Under the load tray of a transport cart run two lengthwise bearers, 600 a year in all. Each takes half of a 490 N load from the tray's 1.5 mm floor and passes it to the deck below, which supports it along its whole length. The floor sags by up to 2 mm between them and must not touch the deck.

Measured from the middle of the bearer's length and on its centre line:

- Hook pegs with 4.8 mm spigots, 2.5 mm long, come from below at ±215 mm.
- One countersunk M5 screw, 90 degrees, head 11.2 mm, comes from above at -145 mm, through a 12 mm hole in the tray's floor. It must clamp the bearer to the deck, and its head must stay below the tray's upper face.

The tray is 550 mm long, and the bearer must not show beyond it.

As the deck supports it all along, the batten hardly bends; it is a spacer and an anchor for pegs and screw. A flat strip of S235, 25 x 520 x 3 mm, is enough, and is cut by laser. Its 3 mm keeps the sagging floor 1 mm clear of the deck, and it stops 15 mm short of the tray's ends.

The same 3 mm gives the screw its seat. The countersink is 9.5 mm wide at the top and 2 mm deep, with a 5.5 mm hole below. An 11.2 mm head then stands (11.2 - 9.5) / 2 = 0.85 mm above the batten, inside the hole of the 1.5 mm floor, and ends 0.65 mm below the goods.

Two 5 mm holes take the pegs' spigots. These end 0.5 mm below the top face, which leaves a pocket for a plug weld that does not lift the tray. The batten is then spot welded under the tray and powder coated with it.

The model, in build123d:

```python
"""Tray batten."""

from build123d import *

BATTEN = (25, 520, 3)
TRAY_SCREW_Y = -145  # two screws lock the tray on its four pegs; the deck has nuts for it either way round
BATTEN_SINK = 9.5
PEG_Y = 215
PEG_HOLE = 5
CLEAR = {3: 3.4, 4: 4.5, 5: 5.5, 6: 6.6}

with BuildPart() as batten:
    with BuildSketch():
        RectangleRounded(*BATTEN[:2], 3)
        with GridLocations(0, 2 * PEG_Y, 1, 2):
            Circle(PEG_HOLE / 2, mode=Mode.SUBTRACT)
    extrude(amount=BATTEN[2])
    with Locations((0, TRAY_SCREW_Y, BATTEN[2])):
        CounterSinkHole(CLEAR[5] / 2, BATTEN_SINK / 2, counter_sink_angle=90)

result = batten.part
```
